- Where it sits: at the outer end of a patrol robot's rear axle tube, holding the wheel bearing.
- Datum: the tube's end face; distances run outward.
- Tube: steel, 50 outside, 42 inside.
- Bearing: 25 x 52 x 15, with its own seals on both sides, from 10 to 25. Its outer ring stands still and must be held both ways, yet come out for service.
- Drive shaft: 31 thick up to the bearing.
- Wheel hub: its neck of 33 turns from 25 on, its collar of 50 from 35 on.
- Worst load: 5.3 kN across the bearing, when the wheel meets a kerb.
- The seat must be in line with the gearbox at the tube's other end.
- Mud and water; 200 a year.

A round part that joins a tube to a bearing is a turning job, and S355 welds to the axle tube. Welding would pull a finished seat out of line, so the piece is first rough turned. The 52 seat is bored once it is on the tube, in line with the other end.

A spigot of 41.7, 5 long, centres it in the tube. The body is 66 across, which leaves 7 mm of wall round the bearing and 5.5 at the circlip groove. The kerb load presses on the seat with 5300 / (52 x 15) = 7 MPa.

Inside, a 3 mm shoulder stops the outer ring, and a circlip in a groove of 55 x 2.15 holds it from outside. A relief of 46, 2 deep, keeps the wall off the turning inner ring. The 35 bore clears the shaft by 2 mm all round. The body ends at 32, 3 mm short of the hub's collar.

CAD program (build123d, mm):

```python
"""Bearing housing. z runs outward along the axle from the robot's middle plane; the tube's end face, the brief's datum, is at z = 276."""

from functools import cache
from build123d import *

HUB_IN = 301
AXLE_D, AXLE_WALL = 50, 4
TUBE_END = 276
WHEEL_BEARING = 286
BEARINGS = {"6204": (20, 47, 14), "6205": (25, 52, 15), "6203": (17, 40, 12), "6007": (35, 62, 14), "6804": (20, 32, 7), "6802": (15, 24, 5), "6905": (25, 42, 9), "6005": (25, 47, 12)}
CUT = Mode.SUBTRACT


def discs(d, z0, z1, spots=((0, 0),), mode=Mode.ADD):
    add([Solid.make_cylinder(d / 2, abs(z1 - z0), Plane((x, y, min(z0, z1)))) for x, y in spots], mode=mode)


def holes(d, spots, z0=-600, z1=1200):
    discs(d, z0, z1, spots, CUT)


def face(points, plane=Plane.XY, r=0):
    shape = Face(Wire.make_polygon([plane.from_local_coords(p) for p in points]))
    return shape.fillet_2d(r, shape.vertices()) if r else shape


def spin(points, mode=Mode.ADD):
    """Revolves an outline of (r, z) about z."""
    revolve(face(points, Plane.XZ), Axis.Z, mode=mode)


def steps(start, outside, inside=(), edge=0.5):
    """The (r, z) outline of a turned piece from steps (diameter, z where it ends), with a lead-in on every outer corner."""
    def run(items):
        zs = [start] + [z for _, z in items]
        return [(d / 2, z) for k, (d, _) in enumerate(items) for z in zs[k:k + 2]]
    points = [Vector(p) for p in run(outside) + run(inside or [(0, outside[-1][1])])[::-1]]
    result = []
    for before, p, after in zip(points[-1:] + points, points, points[1:] + points[:1]):
        a, b = before - p, after - p
        size = min(edge, a.length / 2, b.length / 2)
        broken = p.X > 0 and b.cross(a).Z > 0 and size >= 0.3
        result += [p + a.normalized() * size, p + b.normalized() * size] if broken else [p]
    return [(p.X, p.Y) for p in result]


@cache
def make_bearing_housing():
    d = BEARINGS["6205"][1]
    with BuildPart() as housing:
        spin(steps(TUBE_END - 5, [(AXLE_D - 2 * AXLE_WALL - 0.3, TUBE_END), (66, HUB_IN + 7)], [(35, WHEEL_BEARING - 2), (46, WHEEL_BEARING), (d, HUB_IN + 7)]))
        holes(55, [(0, 0)], HUB_IN, HUB_IN + 2.15)  # circlip groove DIN 472
    return housing.part


result = make_bearing_housing()
```
